This part links a rover's bogie arm to the block above its middle wheel, one on each side, two a year. Both neighbours have round sockets of 25.2 mm bore, 28 mm deep, facing each other on one axis with their mouths 79 mm apart. The axis slopes 25 degrees down towards the front. Each socket has a 5 mm cross hole 14 mm in from its mouth: upright in the arm, horizontal in the block.

At worst the wheel pushes up with 370 N and outward with 100 N. It touches the ground 99 mm ahead of the arm's mouth, 266 mm below it and 53 mm outboard of the axis, so the part is bent and twisted together. It lives outdoors in dust and showers, and weight counts.

Two sockets of 28 mm and 79 mm between them make 135 mm. I saw that from 25 mm round tube in 6061, which leaves 0.1 mm all round for epoxy, and drill it across for a 5 mm spring pin at each end. The two holes stand at right angles, as the sockets ask, so a jig sets them.

The wheel load gives about 46 N m of bending and 38 N m of twist at the arm's mouth. With a 3 mm wall the tube sees some 55 MPa, far below 6061's yield of about 275 MPa. The wall also has to bear on the pin. If the bond ever let go, 38 N m on the pin would press each wall with about 1.7 kN over 5 x 3 mm, or 115 MPa, so the joint would still hold.

CAD program (OpenSCAD, mm):

```openscad
// Middle tube.

$fn = 96;

SPRING_PIN_D = 5;
TUBE_D = 25;
TUBE_WALL = 3;
SOCKET_DEPTH = 28;
ARM_L = 62;
MIDDLE_REACH = 141;

// A tube along x from 0, drilled across at pins: [place, turn about x from z].
module round_tube(length, d, wall, pins) {
    difference() {
        rotate([90, 0, 90])
            linear_extrude(length)
                difference() {
                    circle(d / 2);
                    circle(d / 2 - wall);
                }
        for (pin = pins)
            translate([pin[0], 0, 0])
                rotate([pin[1], 0, 0])
                    cylinder(h = 2 * d, d = SPRING_PIN_D, center = true);
    }
}

between_mouths = MIDDLE_REACH - ARM_L;
far_pin = 90;  // along y

length = between_mouths + 2 * SOCKET_DEPTH;

round_tube(length, TUBE_D, TUBE_WALL,
           [[SOCKET_DEPTH / 2, 0], [length - SOCKET_DEPTH / 2, far_pin]]);
```
